- Cross-beam of a 3D printer's gantry. The print head runs along it while it moves front to back.
- Datum: its middle; x along, y across.
- It rests on two guide blocks at x ±183, each with M3 threads on a 20 mm square.
- On top lies a hardened steel rail, 300 long, 12 wide, 8 high, with M3 holes every 25 mm from x ±12.5.
- Four belt idlers turn on M3 screws at x ±161.75, y ±23.4.
- The head's carriage is 45.4 mm long and must stop at x ±126, against 94 N.
- A 4 mm pin at (-166.5, -7) trips the home switch.
- Heat sinks on the head pass 19.5 mm from the middle on both sides.
- The head's shrouds reach 26.5 mm each way along x from the carriage's middle. They pass beside the beam from y ±20 outward, and 1 mm under it.
- The head weighs 1 kg. The chamber warms from 20 to 40 °C.

Warmth settles the material. An aluminium beam would grow 0.07 mm more than its 300 mm steel rail over 20 °C, and the pair would bow. Mild steel grows with the rail.

The shape is flat, so it is laser-cut from 5 mm plate and drilled in a jig. The seats of rail and blocks are masked from the powder coat. The middle is 30 mm wide, which leaves 4.5 mm to each heat sink. The ends widen to 60 to carry the idlers, then taper beyond them. They widen only from x ±155, which leaves 2.5 mm to the shrouds when the head is at a stop.

With rail and plate merely lying on each other, I = 312 + 512 = 824 mm⁴. The head's 10 N on a 366 mm span then sags them by about 0.06 mm, and screwing them together lowers that.

Six M3 threads hold the rail and four the idlers. Reamed holes at x ±150.7, y 10 take pressed 4 mm pins, which meet the carriage's end at x ±126. A third takes the switch's pin.

CAD program (build123d, mm):

```python
"""Beam."""

import math
from typing import NamedTuple
from build123d import *

TRAVEL, OVERRUN = 250, 1  # the stops lie beyond the travel, so that the home switches trip first
X_ENDS = (-TRAVEL / 2 - OVERRUN, TRAVEL / 2 + OVERRUN)
Y_MIDDLE = -10
Y_ENDS = (Y_MIDDLE + X_ENDS[0], Y_MIDDLE + X_ENDS[1])
HALF, WALL, PANE, POST_T = 220, 2, 2, 2
POST_OUT = HALF - WALL - PANE
POST_IN = POST_OUT - POST_T
HANDLE_PITCH = 70
SKIN = 1.5  # floor, top frame, shrouds and head cover
FLOOR_Z = 81
FLOOR_UNDER = FLOOR_Z - SKIN
TOP_Z = 525
FLOOR_SCREW_Z, DECK_SCREW_Z, TOP_SCREW_Z = 69, 432, 515
SIDE_SCREWS = [(150, FLOOR_SCREW_Z), (200, FLOOR_SCREW_Z), (158, DECK_SCREW_Z), (190, DECK_SCREW_Z), (205, TOP_SCREW_Z)]
END_SCREWS = [(200, FLOOR_SCREW_Z), (205, TOP_SCREW_Z)]
HOOD_WALL = 1.8
HOOD_MAGNET, HOOD_MAGNET_AT = (6, 2), (160, 189)  # 4 x 4 N on the top frame, against 3 N from the guide tubes
CORNER_BLOCK_H = 5
ROD = 5
HANGER_HALF = 18
HANGER_BLOCK, HANGER_SCREW_YS = (16, 230, 15), (-80, -27, 27, 80)  # long, to take the spool's moment to the corner
HANGER_HOLE = 5.8  # ISO 273 coarse, as the bent legs stand 0.5 nearer or further apart; the set screws lift each leg against the top of its bore
FACE_SCREWS, CASE_SCREW = [(-176, 513), (-122, 479.5)], (-122, 513)
CORD_D = 6
HARNESS_D, TUBE_D, TUBE_CLIP_X = 8, 4, 204
RAIL_PITCH = 25
BLOCK_L = 45.4
BLOCK_H = 13
BLOCK_HOLES = 20
RAIL_SCREWS = [s * RAIL_PITCH * k for s in (-1, 1) for k in (1.5, 3.5, 5.5)]
STOP_OFFSET = 10
CLINCH_D = 4.2
PRESS = 0.02
MOTOR_HOLES = 31
Z_RAIL_Y, Z_RAIL_Z, Z_BLOCK_Z = 153, 249, 350
Z_RAIL_SCREWS = [Z_RAIL_Z + 3 * RAIL_PITCH * k for k in range(-2, 3)]
SCREW_X = 186
HOUSING, HOUSING_EAR, HOUSING_SCREW = (20, 36, 8), 3, 13.5
NUT_HOLES = 16
RISER_H = 14.5
STEEL = 2  # decks and carrier
CARRIER_Z = 335
TRAY_T = 2
TRAY_Y = (-186, 146)
BED_Y = sum(TRAY_Y) / 2
BAR = (14, 322, 8)
BAR_SCREW_X = 152.5
BAR_PITCH = 240
BED_LEAD_X = 120
BED_CLIP_Y = 158
DECK_Z = 421
DECK_IN = 164
Y_RAIL_X = 183
BEAM_Z, BEAM_T, BEAM_HALF, BEAM_END, BEAM_END_HALF = DECK_Z + BLOCK_H, 5, 15, (155, 198), 30
BEAM_TOP = BEAM_Z + BEAM_T
MOTOR_X = 175
FRONT_IDLER_Y = -180
BELT_Z = 445
BELT_PITCH = 2
BELT_BACK = 0.38
BELT_TIP = 0.95
BELT_RUN = 16.5  # its runs from the beam's middle
PULLEY_TEETH = 20
PULLEY_R = PULLEY_TEETH * BELT_PITCH / (2 * math.pi)
IDLER_D = 13
IDLER_TRACK = (1, 8)
SPACER_H = 1.5
IDLER_Z = BELT_Z - sum(IDLER_TRACK) / 2
BEAM_IDLER_X, BEAM_IDLER_Y = MOTOR_X - PULLEY_R - IDLER_D / 2 - BELT_BACK, BELT_RUN + IDLER_D / 2 + BELT_BACK
FRONT_IDLER_X = MOTOR_X - PULLEY_R + IDLER_D / 2 + BELT_TIP
SWITCH_T = 6.4
SWITCH_HOLES = 9.5
SWITCH_PRESSED = 8
PLATE_Z, PLATE = BEAM_TOP + BLOCK_H, (54, 80, 5)
PLATE_TOP = PLATE_Z + PLATE[2]
NOZZLE_Y = 25
SINK_HALF = 14
SINK_H = 29
SINK_SCREWS = [(-8, 0.5), (8, 0.5)]
PATH_D = 2
THROAT_SCREW_Z = 7
HOT_HALF = 10
HOT_H = 11
HOT_BORE_Z = 7
HEATER_Y = -7.7
SENSOR_Y = 5.8
HOT_SCREW_X = -7
FEED_AXIS, FEED_FACE, FEED_WALL, FEEDER_H = (6.2, 23), 13, 4, 50.5
GUIDE_Y = (-4, 17)
GUIDE_GAP = 14
FEEDER_FOOT = (-19, 5.5)
FEEDER_SCREWS, COVER_SCREW_Y, WIRE_HOLE, WIRE_HOLE_AT = [(-15.5, 0), (-15.5, 9.5)], 11, 8, (-21, -9)  # the cartridge passes its grommet
SPIGOT_D = 5
WHEEL_D, WHEEL_X, WHEEL_SCREW_X = 11, (-9, 4), -5.5
LEVER_X = (3.5, 8.9)
PINCH_Y = -5.6
TENSION_Z = 44
PIVOT = (FEED_AXIS[0] - MOTOR_HOLES / 2, FEED_AXIS[1] - MOTOR_HOLES / 2)
BUSH_D = 5
CLAMP_X = 19.5
CLAMP_H = 12
CLAMP_SCREW_Y = -21.2
HEAD_FAN, FAN_Z = (30, 10, 24, 27.6), 434
FAN, FAN_T, FAN_HOLES, FAN_BORE = HEAD_FAN
SHROUD_HALF = 26.5
SHROUD_SCREW_X = 8
HEAD_COVER = (100, 82)
X_SWITCH_AT = (-30.5, -12.5)
X_STRIKER_AT = (X_ENDS[0] + X_SWITCH_AT[0] - SWITCH_PRESSED - 2, -7)
Y_STOPS = (Y_ENDS[0] - (BLOCK_L + CLINCH_D) / 2, Y_ENDS[1] + (BLOCK_L + CLINCH_D) / 2)
X_STOP = X_ENDS[1] + BLOCK_L / 2 + 2
Z_SWITCH_Y, Z_SWITCH_Z = -55, 407
STRIKER_AT = (-DECK_IN - STEEL - SWITCH_T / 2, Z_SWITCH_Y - 6)
CHAIN_Z = 485
CHAIN_SCREWS = (13, 23)
CHAIN_FIXED_X, CHAIN_HEAD_X = 70, 14  # with the head at the rear left the bend stays 6 off the post
ANCHOR_SCREW_X, ANCHOR_SCREW_Z = 40, 506
ANCHOR_CLIP_X = 114
PITCH = {2: 0.4, 3: 0.5, 4: 0.7, 6: 1}
CLEAR = {2: 2.4, 3: 3.4, 4: 4.5}
UP, DOWN, LEFT, RIGHT, FRONT, BACK = (0, 0, 1), (0, 0, -1), (-1, 0, 0), (1, 0, 0), (0, -1, 0), (0, 1, 0)
SIDES = (-1, 1)


class Bore(NamedTuple):
    """A drilled hole from its mouth. A blind one runs on as a core hole and ends in the drill's point."""
    at: tuple
    along: tuple
    d: float
    depth: float
    tapped: bool = False
    blind: bool = False
    reamed: bool = False

    @property
    def core(self):
        return self.d - PITCH[self.d] if self.tapped else self.d

    @property
    def drilled(self):
        return self.depth + 3 * PITCH[self.d] if self.tapped and self.blind else self.depth


def tap(at, along, d, depth, blind=False):
    return Bore(at, along, d, depth, True, blind)


def drill(bores):
    """Cuts the holes from the part that is being built."""
    cutters = []
    for b in bores:
        cutters.append(Solid.make_cylinder(b.d / 2, b.depth, Plane(b.at, z_dir=b.along)))
        if b.blind:
            end = Plane(b.at, z_dir=b.along).offset(b.drilled)
            cutters[-1] = cutters[-1].fuse(Solid.make_cylinder(b.core / 2, b.drilled, Plane(b.at, z_dir=b.along)), Solid.make_cone(b.core / 2, 0, 0.3 * b.core, end))
    add(cutters, mode=Mode.SUBTRACT)


def outline(points):
    """A closed outline in the sketch that is being built; a third number rounds that corner."""
    face = Face(Wire.make_polygon([p[:2] for p in points]))
    for x, y, r in (p for p in points if len(p) == 3):
        face = face.fillet_2d(r, [face.vertices().sort_by_distance((x, y, 0))[0]])
    return face if face.normal_at().Z > 0 else -face


def square(a, b=None):
    """The four corners of a hole pattern."""
    return [(sx * a / 2, sy * (b or a) / 2) for sx in SIDES for sy in SIDES]


def clinch(at, along, t=SKIN):
    """The hole for a clinch nut, which sits at its far end."""
    return Bore(at, along, CLINCH_D, t)


def rim_nuts(z, level):
    """For the posts' screws, in the flanges of a pan whose underside lies at level."""
    holes = [clinch((sx * POST_IN, sy * y, h - level), (-sx, 0, 0)) for y, h in SIDE_SCREWS if h == z for sx in SIDES for sy in SIDES]
    return holes + [clinch((sx * x, sy * POST_IN, h - level), (0, -sy, 0)) for x, h in END_SCREWS if h == z for sx in SIDES for sy in SIDES]


HOLES, CLINCHES = {}, {}  # each piece's drilled holes and clinch nuts, in its own coordinates


def post_nuts(hand):
    return [clinch((hand * POST_IN, Z_RAIL_Y, z), (hand, 0, 0), POST_T) for z in Z_RAIL_SCREWS]


CLINCHES["Right post"] = CLINCHES["Display post"] = post_nuts(1)
CLINCHES["Left post"] = post_nuts(-1)
CLINCHES["Floor"] = rim_nuts(FLOOR_SCREW_Z, FLOOR_UNDER) + [clinch((s * SCREW_X, k * HOUSING_SCREW, SKIN), DOWN) for s in SIDES for k in SIDES]
TOP_UNDER = TOP_Z - SKIN
TUBE_CLIP_OFFSET = TUBE_D / 2 + 6
CLINCHES["Top frame"] = (rim_nuts(TOP_SCREW_Z, TOP_UNDER) + [clinch((x, -POST_IN, z - TOP_UNDER), BACK) for x, z in (FACE_SCREWS[0], CASE_SCREW)]
                         + [clinch((s * ANCHOR_SCREW_X, POST_IN - SKIN, ANCHOR_SCREW_Z - TOP_UNDER), BACK) for s in SIDES])
CLIP_REACH = HARNESS_D / 2 + 6
CLINCHES["Chain anchor"] = [clinch((x, z, STEEL), DOWN, STEEL) for x, z in [(CHAIN_FIXED_X + x, CHAIN_Z) for x in CHAIN_SCREWS] + [(ANCHOR_CLIP_X, CHAIN_Z + CLIP_REACH)]]
HOLES["Guide pin"] = [tap((0, 0, 0), UP, 4, 9.5, blind=True)]
HOLES["Handle"] = [tap((s * HANDLE_PITCH / 2, 0, 0), UP, 3, 7, blind=True) for s in SIDES]
HOLES["Hood"] = [Bore((x, y, HOOD_WALL), DOWN, HOOD_MAGNET[0] + 0.1, HOOD_WALL) for x, y in square(*[2 * v for v in HOOD_MAGNET_AT])]
HOLES["Corner block"] = [tap((0, 0, 0), UP, 3, CORNER_BLOCK_H)]
HOLES["Hanger block"] = ([Bore((0, s * HANGER_HALF, (ROD - HANGER_HOLE) / 2), LEFT, HANGER_HOLE, HANGER_BLOCK[0]) for s in SIDES] + [tap((0, y, 0), LEFT, 3, 8, blind=True) for y in HANGER_SCREW_YS]
                         + [tap((-HANGER_BLOCK[0] / 2, s * HANGER_HALF, -HANGER_BLOCK[2] / 2), UP, 4, HANGER_BLOCK[2] / 2 - 1.4) for s in SIDES]
                         + [tap((TUBE_CLIP_X - POST_IN + SKIN, TUBE_CLIP_OFFSET, HANGER_BLOCK[2] / 2), DOWN, 3, 6, blind=True)])
HOLES["Bearing housing"] = [Bore((0, s * HOUSING_SCREW, HOUSING_EAR), DOWN, CLEAR[3], HOUSING_EAR) for s in SIDES] + [Bore((0, 0, HOUSING[2]), DOWN, 13, HOUSING[2])]
NUT_SCREWS = [(NUT_HOLES / 2 * math.cos(a), NUT_HOLES / 2 * math.sin(a)) for a in (math.radians(45 + 90 * k) for k in range(4))]
HOLES["Nut riser"] = [tap((x, y, RISER_H), DOWN, 3, RISER_H) for x, y in NUT_SCREWS]
CARRIER_UNDER = CARRIER_Z - STEEL
BED_CLIP_AT = (BED_LEAD_X - CORD_D / 2 - 6, BED_CLIP_Y)
HOLES["Carrier"] = [Bore((s * SCREW_X + x, y, STEEL), DOWN, 3.6, STEEL) for s in SIDES for x, y in NUT_SCREWS] + [Bore((*STRIKER_AT, STEEL), DOWN, CLEAR[4], STEEL)]
CLINCHES["Carrier"] = [clinch((*BED_CLIP_AT, STEEL), DOWN, STEEL)]
BRACKET_Z = CARRIER_UNDER - STEEL
HOLES["Block bracket"] = [Bore((0, y, Z_BLOCK_Z + z - BRACKET_Z), LEFT, CLEAR[3], STEEL) for y, z in square(BLOCK_HOLES)]
BAR_SCREWS = [(sx * BAR_SCREW_X, BED_Y + sy * BAR_PITCH / 2) for sx in SIDES for sy in SIDES]
HOLES["Tray"] = CLINCHES["Tray"] = [clinch((x, y, TRAY_T), DOWN, TRAY_T) for x, y in BAR_SCREWS]
HOLES["Glass bar"] = [Bore((0, s * BAR_PITCH / 2, BAR[2]), DOWN, CLEAR[3], BAR[2]) for s in SIDES]
DECK_UNDER = DECK_Z - STEEL


def deck_nuts(hand):
    holes = [clinch((hand * Y_RAIL_X, Y_MIDDLE + y, STEEL), DOWN, STEEL) for y in RAIL_SCREWS]
    return holes + [clinch((hand * POST_IN, s * y, z - DECK_UNDER), (-hand, 0, 0), STEEL) for y, z in SIDE_SCREWS if z == DECK_SCREW_Z for s in SIDES]


def deck_holes(hand):
    holes = [Bore((hand * FRONT_IDLER_X, FRONT_IDLER_Y, STEEL), DOWN, CLEAR[3], STEEL)] + [Bore((hand * (Y_RAIL_X - STOP_OFFSET), y, STEEL), DOWN, CLINCH_D, STEEL) for y in Y_STOPS]
    if hand < 0:
        holes += [Bore((-DECK_IN, Z_SWITCH_Y + s * SWITCH_HOLES / 2, Z_SWITCH_Z - DECK_UNDER), LEFT, CLEAR[2], STEEL) for s in SIDES]
    return holes


HOLES["Right deck"], HOLES["Left deck"] = deck_holes(1), deck_holes(-1)
CLINCHES["Right deck"], CLINCHES["Left deck"] = deck_nuts(1), deck_nuts(-1)
BEAM_IDLERS = square(2 * BEAM_IDLER_X, 2 * BEAM_IDLER_Y)
BEAM_SCREWS = [(s * Y_RAIL_X + x, y) for s in SIDES for x, y in square(BLOCK_HOLES)]
HOLES["Beam"] = ([tap((x, y, BEAM_T), DOWN, 3, BEAM_T) for x, y in [(x, 0) for x in RAIL_SCREWS] + BEAM_IDLERS] + [Bore((x, y, BEAM_T), DOWN, CLEAR[3], BEAM_T) for x, y in BEAM_SCREWS]
                 + [Bore((x, y, BEAM_T), DOWN, 4 - PRESS, BEAM_T, reamed=True) for x, y in [(s * X_STOP, STOP_OFFSET) for s in SIDES] + [X_STRIKER_AT]])
IDLER_POST_H = IDLER_Z - SPACER_H - DECK_Z
HOLES["Idler post"] = [tap((0, 0, IDLER_POST_H), DOWN, 3, 6, blind=True), tap((0, 0, 0), UP, 3, 7, blind=True)]


def on_modules(points):
    """Points of the front module and their twins on the rear one, from the head's middle."""
    return [(s * x, s * (y - NOZZLE_Y)) for s in (1, -1) for x, y in points]


CLAMP_SCREWS = [(s * CLAMP_X, CLAMP_SCREW_Y) for s in SIDES]
PLATE_SCREWS = square(BLOCK_HOLES) + on_modules(SINK_SCREWS)
HOLES["Head plate"] = ([Bore((x, y, PLATE[2]), DOWN, d, PLATE[2]) for points, d in ((PLATE_SCREWS, CLEAR[3]), (on_modules([WIRE_HOLE_AT]), WIRE_HOLE)) for x, y in points]
                       + [Bore((x, y, PLATE[2]), DOWN, SPIGOT_D, PLATE[2], reamed=True) for x, y in on_modules([(0, 0)])]
                       + [tap((X_SWITCH_AT[0], X_SWITCH_AT[1] + s * SWITCH_HOLES / 2, PLATE[2]), DOWN, 2, PLATE[2]) for s in SIDES]
                       + [tap((x, y, PLATE[2]), DOWN, 3, PLATE[2]) for x, y in on_modules(FEEDER_SCREWS) + CLAMP_SCREWS]
                       + [tap((k * SHROUD_SCREW_X, s * PLATE[1] / 2, PLATE[2] / 2), (0, -s, 0), 3, 6, blind=True) for s in SIDES for k in SIDES])
HOLES["Belt clamp"] = [Bore((0, CLAMP_SCREW_Y, 0), DOWN, 3.2, CLAMP_H)]
HOLES["Heat sink"] = ([Bore((0, 0, -SINK_H), UP, SPIGOT_D, SINK_H, reamed=True), tap((SINK_HALF, 0, THROAT_SCREW_Z - SINK_H), LEFT, 4, SINK_HALF - 2)]
                      + [tap((x, y, 0), DOWN, 3, 6, blind=True) for x, y in SINK_SCREWS])
HOLES["Heater block"] = [tap((0, 0, HOT_H), DOWN, 6, HOT_H), Bore((-HOT_HALF, HEATER_Y, HOT_BORE_Z), RIGHT, 6, 2 * HOT_HALF, reamed=True), Bore((-HOT_HALF, SENSOR_Y, HOT_BORE_Z), RIGHT, 3.1, 2 * HOT_HALF),
                         tap((HOT_SCREW_X, HEATER_Y, 0), UP, 3, 4.8), tap((HOT_SCREW_X, SENSOR_Y, 0), UP, 3, 6.7)]
FEED_PLATE_X = FEED_FACE - FEED_WALL
GUIDE_ZS = ((0, FEED_AXIS[1] - GUIDE_GAP / 2), (FEED_AXIS[1] + GUIDE_GAP / 2, FEEDER_H))
FEED_SCREWS = [(FEED_AXIS[0] + y, FEED_AXIS[1] + z) for y, z in square(MOTOR_HOLES)]  # the first is the lever's pivot
TENSION_X, TUBE_SEAT = sum(LEVER_X) / 2, 8  # the PTFE tube screws into an M4 thread
HOLES["Feeder"] = ([Bore((FEED_PLATE_X, y, z), RIGHT, CLEAR[3], FEED_WALL) for y, z in FEED_SCREWS] + [Bore((FEED_PLATE_X, *FEED_AXIS), RIGHT, 10, FEED_WALL)]
                   + [Bore((0, 0, 0), UP, SPIGOT_D, GUIDE_ZS[0][1], reamed=True), Bore((0, 0, FEEDER_H), DOWN, PATH_D, FEEDER_H - GUIDE_ZS[1][0]), tap((0, 0, FEEDER_H), DOWN, TUBE_D, TUBE_SEAT, blind=True)]
                   + [Bore((x, y, 0), UP, CLEAR[3], FEEDER_FOOT[1]) for x, y in FEEDER_SCREWS]
                   + [tap((0, COVER_SCREW_Y, FEEDER_H), DOWN, 3, 6, blind=True), tap((TENSION_X, GUIDE_Y[0], TENSION_Z), BACK, 3, 8, blind=True)])
LEVER_BACK, LEVER_T = GUIDE_Y[0] - 5, LEVER_X[1] - LEVER_X[0]
HOLES["Lever"] = [Bore((*PIVOT, LEVER_T), DOWN, BUSH_D, LEVER_T, reamed=True), tap((PINCH_Y, FEED_AXIS[1], LEVER_T), DOWN, 3, LEVER_T), Bore((LEVER_BACK, TENSION_Z, LEVER_T / 2), RIGHT, 3.6, 5)]
HOLES["Feed wheel"] = [tap((0, WHEEL_D / 2, WHEEL_X[1] - WHEEL_SCREW_X), FRONT, 3, 3.6)]
CLINCHES["Shroud"] = [clinch((x, y, SKIN), DOWN) for x, y in square(FAN_HOLES)]
HOLES["Shroud"] = [Bore((SHROUD_HALF, PLATE_Z - SINK_H + THROAT_SCREW_Z - FAN_Z, NOZZLE_Y - PLATE[1] / 2), LEFT, 4, SKIN)]  # for the key that levels the nozzle
COVER_Z = PLATE_TOP + FEEDER_H
CLINCHES["Head cover"] = [clinch((CHAIN_HEAD_X + x, HEAD_COVER[1] / 2, CHAIN_Z - COVER_Z), FRONT) for x in CHAIN_SCREWS]

(x0, x1), y0, y1 = BEAM_END, BEAM_HALF, BEAM_END_HALF
end = [(x0, -y0, 4), (x0, -y1, 3), (x0 + 16, -y1), (x1, -y0), (x1, y0), (x0 + 16, y1), (x0, y1, 3), (x0, y0, 4)]
with BuildPart() as beam:
    with BuildSketch():
        add(outline(end + [(-p[0], -p[1], *p[2:]) for p in end]))
    extrude(amount=BEAM_T)
    drill(HOLES["Beam"])

result = beam.part
```
